A round reception robot stands on this deck, inside its base. Datum: base centre on the floor, x forward, mm. Underside at z 88. 300 a year, dry indoor air.
- Ten M8 bolts: (40,±90), (-50,±90), (-150,±77), (58,±214), (-105,±180).
- Castors at (205,±101), (-195,±120): four M5 on a 46 square; 270 N up each.
- Tyres 140 × 45 at (-30,±225,70); 36 wide swing arms at y ±177.
- Spring bridges over the arms: M5 at x 67 and -81, y ±166 and ±188; 600 N up each.
- Battery tray, 134 wide, from x -19.5 rearward; strap M4 at (-120±12,±82).
- Lidar, 76 diameter, at (222,0), plug rearward; M4 at (212,±50).
- Rear panel, 200 wide: M4 along x at y ±78, z 69, seat x -268.
- Sensors: M3 pairs 38 apart, radius 269 at 0, ±45, ±135°; radius 256 at ±12, ±54°.
- Cover posts M4: (130,±36), (-125,±212).
- Cable grommets, 30: (48,0), (88,98), (-155,±195).
- Cable ties: (150,30), (120,0), (118,±160), (100,50), (105,-60), (-4,±45), (-10,±100), (-130,-156), (-140,156), (-146,-104), (-200,±81).
- Cover's inside radius 280.

Nearly everything here is a hole in one plane, so I laser cut a flat disc of 276 mm radius. Only the rear panel's screws lie in another plane. Two 16 mm tabs, bent down from the same blank, take them and save two brackets.

The front castors set the thickness. Each can push up 270 N at 165 mm ahead of the bolts at x 40, which is 45 Nm. Beside the swing arm's window half the deck keeps only about 130 mm of width there, so at 5 mm thick it sees about 82 MPa. Five millimetres also gives M5 six turns of thread, so castors and bridges need no nuts.

The wheel notches are 150 mm long and stay 5 mm off the tyres' inner faces. Windows beside them let the arms swing through. The battery slot is 135 mm wide and open to the rear, so the pack slides out. The lidar's hole is 78 mm, with a 28 mm notch behind it for the plug. Zinc plating protects the cut edges.

CAD program (build123d, mm):

```python
"""Lidar deck. Its underside is drawn on z = 0, which is 88 above the floor."""

import math
from collections import namedtuple
from build123d import *

HANDS = (("left", 1), ("right", -1))
WINDOW_ANGLES = (0, 45, -45, 135, -135)
DROP_ANGLES = (12, -12, 54, -54)
DROP_R = 256
CHARGE_HALF = 100
LOWER_Z, LOWER_T, LOWER_R = 88, 5, 276
LOWER_TOP = LOWER_Z + LOWER_T
WHEEL_R, WHEEL_W, WHEEL_X, WHEEL_Y, WHEEL_ROOM = 70, 45, -30, 225, 5
CASTER_PITCH = 46
FRONT_CASTER, REAR_CASTER = (205, 101), (-195, 120)
SWING_Y = WHEEL_Y - 48
SWING_W = 36
SWING_ROOM = 4
BRIDGE_X = -7
BRIDGE_L = 126
BRIDGE_T = 4
BATTERY_X = -120
BATTERY_L = 190
BATTERY_W = 130
BATTERY_PLAY = 0.5
PAD_SQUEEZED = 4
TRAY_T = 1.5
TRAY_W = BATTERY_W + 2 * (BATTERY_PLAY + TRAY_T)
TRAY_FRONT = BATTERY_X + BATTERY_L / 2 + PAD_SQUEEZED + TRAY_T
LIDAR_X, LIDAR_D, LIDAR_NOTCH = 222, 76, (36, 28)  # the notch in the deck passes its plug, and two fingers to pull it
FOOT_X = -5


def paired(*points):
    """Each point on the left, and its twin on the right."""
    return [(x, side * y) for x, y in points for side in (1, -1)]


def corners(dx, dy, at=(0, 0)):
    return [(at[0] + i * dx / 2, at[1] + j * dy / 2) for i in (1, -1) for j in (1, -1)]


def around(r, angles, at=(0, 0)):
    return [(at[0] + r * math.cos(math.radians(a)), at[1] + r * math.sin(math.radians(a))) for a in angles]


def shifted(points, *places):
    return [(at[0] + x, at[1] + y) for at in places for x, y in points]


def swung(points, angles):
    """The points, turned about the robot's axis by each angle."""
    return [tuple(Vector(p).rotate(Axis.Z, angle))[:2] for angle in angles for p in points]


CASTERS = paired(FRONT_CASTER, REAR_CASTER)
CASTER_HOLES = corners(CASTER_PITCH, CASTER_PITCH)
BRIDGES = paired((BRIDGE_X, SWING_Y))
BRIDGE_HOLES = corners(BRIDGE_L + 22, 22)
MAST_POSTS, REAR_POSTS, OUTER_SPACERS = corners(90, 180, (FOOT_X, 0)), paired((-150, 77)), paired((58, 214), (-105, 180))
SPACERS = MAST_POSTS + REAR_POSTS + OUTER_SPACERS
COVER_POSTS = paired((130, 36), (-125, 212))
STRAP_SCREWS = corners(24, 164, (BATTERY_X, 0))
LIDAR_PLATE_SCREWS = paired((LIDAR_X - 10, 50))
RANGE_HOLES = paired((269, 19))
DROP_HOLES = paired((DROP_R, 19))
SENSOR_SCREWS, DROP_SCREWS = swung(RANGE_HOLES, WINDOW_ANGLES), swung(DROP_HOLES, DROP_ANGLES)
CHARGE_TAB_X, CHARGE_SCREWS = -268, ((78, 69), (-78, 69))
FRONT_GROMMET = (88, 98)
GROMMET_D = 30
MIDDLE_GROMMET = (48, 0)
MOTOR_LEAD_ANGLE = 120
LOWER_GROMMETS = [MIDDLE_GROMMET, *paired((-155, 195)), FRONT_GROMMET]
MOTOR_PLUGS, MOTOR_TIES = (paired(*around(r, [MOTOR_LEAD_ANGLE], MIDDLE_GROMMET)) for r in (62, 116))
LOWER_TIES = {"front": (150, 30, 0), "front left": (118, 160, 60), "front right": (118, -160, 120),
              "cross left": (100, 50, 90), "cross right": (105, -60, 90), "lidar": (120, 0, 0),
              "charging": (-200, -81, 0), "dock": (-200, 81, 0), "range left": (-140, 156, 110), "range right": (-130, -156, 60),
              "rear right": (-4, -45, 90), "rear left": (-4, 45, 90), "battery": (-146, -104, -20),
              **{f"motor {hand}": (*at, side * MOTOR_LEAD_ANGLE) for (hand, side), at in zip(HANDS, MOTOR_TIES)}}
TIE_HOLE = 6
CUT = Mode.SUBTRACT
Z = Vector(0, 0, 1)


def slab(x=(-700, 700), y=(-700, 700), z=(-700, 1700), on=Plane.XY):
    """A block between limits."""
    corner = on.from_local_coords((min(x), min(y), min(z)))
    return Solid.make_box(*(max(v) - min(v) for v in (x, y, z)), Plane(corner, on.x_dir, on.z_dir))


Bend = namedtuple("Bend", "start end angle radius")  # the flange lies to the right of the line from start to end
K_FACTOR = 0.38


def allowance(t, radius, angle=90):
    return math.radians(abs(angle)) * (radius + K_FACTOR * t)


def setback(t, radius):
    """How far the middle of a square bend lies, in the flat, from the outer face of its flange."""
    return radius + t - allowance(t, radius) / 2


def folded(flat, t, bends=()):
    """Sheet metal: the flat blank, bent along each line in turn, outer flanges first."""
    sheet = Solid.extrude(flat.face(), Z * t)
    for start, end, angle, radius in bends:
        along = Vector(end) - Vector(start)
        out, zone = along.normalized().cross(Z), allowance(t, radius, angle)
        root = Plane(Vector(start) - out * zone / 2, x_dir=out, z_dir=Z)
        hinge = Axis(root.origin + Z * (t + radius if angle > 0 else -radius), along * -angle)
        leaf = (sheet & slab((0, 700), on=root)).solids().sort_by_distance(Vector(start) + along / 2)[0]
        flange = (leaf & slab((zone, 700), on=root)).translate(-out * zone).rotate(hinge, abs(angle))
        section = Face(Wire.make_polygon([root.origin, root.origin + along, root.origin + along + Z * t, root.origin + Z * t]))
        with BuildPart() as bent:
            add(sheet)
            add(leaf, mode=CUT)
            add([Solid.revolve(section, abs(angle), hinge), flange])
        sheet = bent.part
    return sheet


def holes(points, d):
    """Round holes in the open sketch."""
    with Locations(*points):
        Circle(d / 2, mode=CUT)


def tie_holes(*bridges):
    holes([p for x, y, angle in bridges for p in around(TIE_HOLE, (angle + 90, angle - 90), (x, y))], TIE_HOLE)


def wheel_notches():
    with Locations(*paired((WHEEL_X, WHEEL_Y + 50))):
        RectangleRounded(2 * (WHEEL_R + WHEEL_ROOM), WHEEL_W + 2 * WHEEL_ROOM + 100, 6, mode=CUT)


def lidar_deck_flat():
    t = LOWER_T
    line = CHARGE_TAB_X + setback(t, t)
    with BuildSketch() as flat:
        Circle(LOWER_R)
        wheel_notches()
        with Locations(*paired((BRIDGE_X, SWING_Y + 1))):
            RectangleRounded(BRIDGE_L - 2 * BRIDGE_T, SWING_W + 2 * SWING_ROOM + 4, 4, mode=CUT)
        with Locations((TRAY_FRONT + 1 - 150, 0)):
            RectangleRounded(300, TRAY_W + 1, 2, mode=CUT)
        with Locations((-284, 0)):
            Rectangle(100, 2 * CHARGE_HALF, mode=CUT)
        for y, z in CHARGE_SCREWS:
            eye = line - (LOWER_TOP - z - setback(t, t))
            SlotCenterPoint(((eye - 228) / 2, y), (eye, y), 16)
            holes([(eye, y)], 4)
        holes([(LIDAR_X, 0)], LIDAR_D + 2)
        with Locations((LIDAR_X - LIDAR_D / 2, 0)):
            RectangleRounded(2 * LIDAR_NOTCH[0], LIDAR_NOTCH[1], 6, mode=CUT)
        holes(LOWER_GROMMETS, GROMMET_D)
        holes(SPACERS, 9)
        holes(shifted(CASTER_HOLES, *CASTERS) + shifted(BRIDGE_HOLES, *BRIDGES), 5)
        holes(COVER_POSTS, 4.5)
        holes(STRAP_SCREWS + LIDAR_PLATE_SCREWS, 4)
        holes(SENSOR_SCREWS + DROP_SCREWS, 3)
        tie_holes(*LOWER_TIES.values())
    return flat.sketch, t, [Bend((line, y + 8), (line, y - 8), -90, t) for y, _ in CHARGE_SCREWS]


result = folded(*lidar_deck_flat())
```
